Each rotor arm of a spraying drone folds by 133° for transport. This is the fixed half of the fold. Datum: on the arm's axis beside the hinge pin; x outward, y toward the pin.

- The frame's socket is 50 mm in bore, and takes x -76 to -28. Four radial M5 screws enter at x -39, on the y and z axes.
- A 3 mm pin in the frame, at y -28 on the face x -28, sets the roll.
- The hinge pin is 8 mm, along z at y 37. The moving half's knuckle is 43.8 mm wide over its bushes.
- Open, the moving half is a 58 mm cylinder from x 0 outward.
- A hand-turned sleeve on the moving half brings a cone inward: 66 mm in diameter at x 30, 63.4 mm at x 48. It must lock the halves without play.
- A 21 mm cable conduit passes through, with a 50 mm guide ring seated at x -22.
- Rotor thrust bends it with 250 N m at x 0 and 260 N m at x -28.
- 1,200 a year.

Play here shows many times over at the rotor, so the lock has to wedge. Beyond x 0 the part becomes a half-round tongue, bored to 58.1 mm, in which the moving half lands. Its outside tapers to match the sleeve's cone, which presses the tongue inward. Only the half away from the pin remains, so the arm can swing out.

The pin sits between two 11 mm ears, 44 mm apart.

The spigot is 50 mm outside and 48 mm long. Its bore narrows to 38 mm under the radial screws, for 6 mm of thread. At the spigot's shoulder, 260 N m on a modulus of about 6,700 mm³ is 39 MPa, which suits 6061-T6.

Spigot, cone and bores share one axis, so they are turned, from a slice of hollow profile that already has the ears' outline. Tongue and ears are then milled. The part is anodised, with its fits masked.

CAD program (CadQuery, mm):

```python
"""Hinge root. The fixed half: spigot, flange with two ears, and the half-round tongue that the sleeve wedges."""

import math
import cadquery as cq

FOLD_R = 368
SOCKET_D = 50.1
ROOT_R = 320
ROOT_BOSS_L = 20
ROOT_SCREW_X = 9
CLOCK_PIN, CLOCK_R = (3, 8), 28  # a spring pin sets the roll of each fold
SPIGOT_D, SPIGOT_L, SPIGOT_WALL, CABLE_WAY_D = 50, 48, 6, 42
PIN_D, PIN_Y, EAR_R, EAR_GAP, FLANGE_T = 8, 37, 8, 44, 10
HINGE_D = 66
HINGE_SOCKET_D = 58
CONE_FROM = 30
CONE_TO = 48
CONE_D = 63.4
BELLMOUTH_SEAT = -22
SPIGOT_TAP = 5


def polar(r, angle):
    return r * math.cos(math.radians(angle)), r * math.sin(math.radians(angle))


HINGE_BACK = ROOT_R + ROOT_BOSS_L - FOLD_R
TONGUE_BORE, EAR_ROOT = HINGE_SOCKET_D + 0.1, PIN_Y - EAR_R - 8
# corners (x, y, rounding radius)
HINGE_RELIEF = [
    (0, -0.3, 6.3),
    (70, -0.3, 0),
    (70, 60, 0),
    (-FLANGE_T - 9, 60, 0),
    (-FLANGE_T - 9, PIN_Y + EAR_R, 0),
    (EAR_R, PIN_Y + EAR_R, EAR_R - 0.1),
    (EAR_R, PIN_Y - EAR_R, 3),
    (0, PIN_Y - EAR_R - 4, 6.3),
]


def hinge_root_profile():
    """The (x, radius) corners of the turned body."""
    back, s, r, land = HINGE_BACK - SPIGOT_L, SPIGOT_D / 2 - 0.025, HINGE_D / 2, SPIGOT_D / 2 - SPIGOT_WALL
    return [
        (back, CABLE_WAY_D / 2),
        (back, s - 1),
        (back + 1, s),
        (HINGE_BACK, s),
        (HINGE_BACK, r - 1),
        (HINGE_BACK + 1, r),
        (CONE_FROM, r),
        (CONE_TO, CONE_D / 2),
        (CONE_TO, TONGUE_BORE / 2),
        (0, TONGUE_BORE / 2),
        (0, SOCKET_D / 2),
        (BELLMOUTH_SEAT, SOCKET_D / 2),
        (-30, land),
        (-46, land),
        (-49, CABLE_WAY_D / 2),
    ]


body = cq.Workplane("XY").polyline(hinge_root_profile()).close().revolve(360, (0, 0, 0), (1, 0, 0))

# flange and ears
flange = (
    cq.Workplane("YZ", origin=(-FLANGE_T, 0, 0))
    .moveTo(0, -HINGE_D / 2)
    .lineTo(PIN_Y + EAR_R, -HINGE_D / 2)
    .lineTo(PIN_Y + EAR_R, HINGE_D / 2)
    .lineTo(0, HINGE_D / 2)
    .threePointArc((-HINGE_D / 2, 0), (0, -HINGE_D / 2))
    .close()
    .moveTo(0, 0)
    .circle(TONGUE_BORE / 2 + 1)
    .extrude(FLANGE_T + EAR_R)
)

relief = (
    cq.Workplane("XY", origin=(0, 0, -HINGE_D))
    .polyline([(x, y) for x, y, _ in HINGE_RELIEF])
    .close()
    .extrude(2 * HINGE_D)
)
for x, y, r in HINGE_RELIEF:
    if r:
        relief = relief.edges(cq.selectors.NearestToPointSelector((x, y, 0))).fillet(r)

ear_gap = (
    cq.Workplane("XY")
    .box(FLANGE_T + 1 + 2 * EAR_R, 60 - EAR_ROOT, EAR_GAP, centered=False)
    .translate((-FLANGE_T - 1, EAR_ROOT, -EAR_GAP / 2))
    .edges("|Y")
    .fillet(4.2)
)

# holes
spigot_taps = [
    cq.Solid.makeCylinder(
        SPIGOT_TAP / 2,
        SPIGOT_WALL + 0.5,
        cq.Vector(ROOT_R + ROOT_SCREW_X - FOLD_R, *polar(SPIGOT_D / 2 + 0.5, a)),
        cq.Vector(0, *polar(-1, a)),
    )
    for a in range(0, 360, 90)
]
ear_hole = cq.Workplane("XY", origin=(0, PIN_Y, -HINGE_D)).circle(PIN_D / 2).extrude(2 * HINGE_D)

clock_depth = CLOCK_PIN[1] / 2 + 0.5
clock_hole = (
    cq.Workplane("XY", origin=(HINGE_BACK, -CLOCK_R, 0))
    .polyline([
        (-0.5, 0),
        (-0.5, CLOCK_PIN[0] / 2),
        (clock_depth, CLOCK_PIN[0] / 2),
        (clock_depth + 0.3 * CLOCK_PIN[0], 0),
    ])
    .close()
    .revolve(360, (0, 0, 0), (1, 0, 0))
)

result = (
    body.union(flange)
    .cut(relief)
    .cut(ear_gap)
    .cut(cq.Workplane("XY").newObject(spigot_taps))
    .cut(ear_hole)
    .cut(clock_hole)
)
```
